This piece screws a small vacuum gripper into a robot tool, carries its air, and pulls its clamp together. Depths are measured down from the tool's face.

- Tool: M10 x 1.5 female port, 12 mm deep, flat face 20 mm across. Seal against that face. 17 mm spanner, up to 5.5 mm thick, 4 N m.
- Cap: its top must be stopped at 6.0 mm and pushes up with 260 N. Its bore is 12.6 mm at 9.3 mm depth and widens upward by 0.6° a side. Seal in it.
- Clamp plate: flat seat at 9.6 mm, with an 8.4 mm hole. Below it is an M8 x 1 nut from 11.1 to 15.1 mm. Seat firmly at 1.2 N m.
- A rubber floor can rise to about 15.5 mm and lie on the lower end. Air must still pass.
- Air passage at least 3.5 mm across.
- At most 8 g.
- Wet, neutral detergent, 0 to 60 °C.
- 3,000 a year.

The 8 g limit settles the material: some 2.2 cm³ weighs 6 g in aluminium 6061-T6 and 17 g in steel. All but the flats and air slots is round, so it is turned from bar, then milled and anodised.

The head is 19 mm across with 17 mm flats. Above it, an 8 mm neck leaves room for an O-ring in a gland 1.5 mm deep. The gland's outer wall leans 32°, so a ball mill can reach under the thread. At 4 N m the neck carries about 2,000 N on 22 mm², or 91 MPa.

The pilot is 12.4 mm across. Its groove, 10.3 mm at the floor, squeezes a 1.5 mm ring by 22 % in the cap.

The bore is 6 mm, but 4 mm at the lower end, where the thread relief is only 6.5 mm across. Two crossed slots, 2 mm wide and 0.6 mm deep, keep air moving when the rubber lies on that end.

CAD program (CadQuery, mm):

```python
"""Fitting. Z runs up into the tool, whose face lies at SHOULDER_Z = 77.7; a depth in the brief is 77.7 less z."""

import math
import cadquery as cq

BREAK = 0.3
CAP_TOP = 71.7
HUB_BORE, HUB_L, PLAY, AXIAL_PLAY = 12.6, 3.3, 0.2, 0.3
HUB_END = CAP_TOP - HUB_L
OVER_NUT = 1.5
SCREW_D = 8
NUT_H = 4
PILOT_END = HUB_END - AXIAL_PLAY
NUT_Z = PILOT_END - OVER_NUT - NUT_H
STUD_D = 10
STUD_L = 10
STUD_CHAMFER = 1
NECK_D = 8
NECK_L = 1.7
HEAD_D, HEAD_H, HEAD_AF, HEAD_FACE_D, HEAD_CHAMFER = 19, 6, 17, 15, 1
BORE_D = 6
SHOULDER_Z = CAP_TOP + HEAD_H
STUD_TOP, PILOT_D = SHOULDER_Z + STUD_L, HUB_BORE - PLAY
RELIEF_D, RELIEF_L, SCREW_CHAMFER, SCREW_PROUD = 6.5, 1.5, 0.6, 0.4
SMALL_BORE_D, BORE_DEPTH, DRILL_POINT = 4, 18, 140
SCREW_END = NUT_Z - SCREW_PROUD
AIR_SLOT_W, AIR_SLOT_H = 2, SCREW_CHAMFER
RING_Z = 69.9
RING_GROOVE_D = 10.3
RING_GROOVE_W = 2
GLAND_DEPTH = 1.5
GLAND_R = 1
GLAND_LEAN = 32  # the gland's outer wall leans with the ball mill that reaches under the thread, so its edge is a little wider
GLAND_Z = SHOULDER_Z - GLAND_DEPTH
GLAND_AT = (NECK_D / 2 + GLAND_R, GLAND_Z + GLAND_R)


def tan(angle):
    return math.tan(math.radians(angle))


def sin(angle):
    return math.sin(math.radians(angle))


def cos(angle):
    return math.cos(math.radians(angle))


bore, small_bore, stud, neck, head = BORE_D / 2, SMALL_BORE_D / 2, STUD_D / 2, NECK_D / 2, HEAD_D / 2
pilot, relief, screw, drilled = PILOT_D / 2, RELIEF_D / 2, SCREW_D / 2, STUD_TOP - BORE_DEPTH
wall = (GLAND_AT[0] + GLAND_R * cos(GLAND_LEAN), GLAND_AT[1] - GLAND_R * sin(GLAND_LEAN))
fitting = (
    cq.Workplane("XZ")
    # screw
    .moveTo(screw - SCREW_CHAMFER, SCREW_END)
    .lineTo(screw, SCREW_END + SCREW_CHAMFER)
    .lineTo(screw, PILOT_END - RELIEF_L)
    # relief
    .lineTo(relief, PILOT_END - RELIEF_L)
    .lineTo(relief, PILOT_END)
    # pilot
    .lineTo(pilot - BREAK, PILOT_END)
    .lineTo(pilot, PILOT_END + BREAK)
    # ring groove
    .lineTo(pilot, RING_Z - RING_GROOVE_W / 2)
    .lineTo(RING_GROOVE_D / 2, RING_Z - RING_GROOVE_W / 2)
    .lineTo(RING_GROOVE_D / 2, RING_Z + RING_GROOVE_W / 2)
    .lineTo(pilot, RING_Z + RING_GROOVE_W / 2)
    .lineTo(pilot, CAP_TOP)
    # head
    .lineTo(head, CAP_TOP)
    .lineTo(head, SHOULDER_Z - HEAD_CHAMFER)
    .lineTo(HEAD_FACE_D / 2, SHOULDER_Z)
    # gland
    .lineTo(wall[0] + (SHOULDER_Z - wall[1]) * tan(GLAND_LEAN), SHOULDER_Z)
    .lineTo(*wall)
    .threePointArc((GLAND_AT[0], GLAND_Z), (neck, GLAND_AT[1]))
    # neck
    .lineTo(neck, SHOULDER_Z + NECK_L)
    .lineTo(stud, SHOULDER_Z + NECK_L + stud - neck)
    # stud
    .lineTo(stud, STUD_TOP - STUD_CHAMFER)
    .lineTo(stud - STUD_CHAMFER, STUD_TOP)
    # air bore
    .lineTo(bore + BREAK, STUD_TOP)
    .lineTo(bore, STUD_TOP - BREAK)
    .lineTo(bore, drilled)
    .lineTo(small_bore, drilled - (bore - small_bore) / tan(DRILL_POINT / 2))
    .lineTo(small_bore, SCREW_END + BREAK)
    .lineTo(small_bore + BREAK, SCREW_END)
    .close()
    .revolve(360, (0, 0, 0), (0, 1, 0))
)

# Spanner flats
flats = (
    cq.Workplane("XY", origin=(0, 0, CAP_TOP))
    .pushPoints([(-(HEAD_AF + head) / 2, 0), ((HEAD_AF + head) / 2, 0)])
    .rect(head, HEAD_D)
    .extrude(HEAD_H)
)
fitting = fitting.cut(flats)

# Air slots
slot_plane = cq.Workplane("XY", origin=(0, 0, SCREW_END))
fitting = fitting.cut(slot_plane.box(PILOT_D, AIR_SLOT_W, AIR_SLOT_H, centered=(True, True, False)))
fitting = fitting.cut(slot_plane.box(AIR_SLOT_W, PILOT_D, AIR_SLOT_H, centered=(True, True, False)))

result = fitting
```
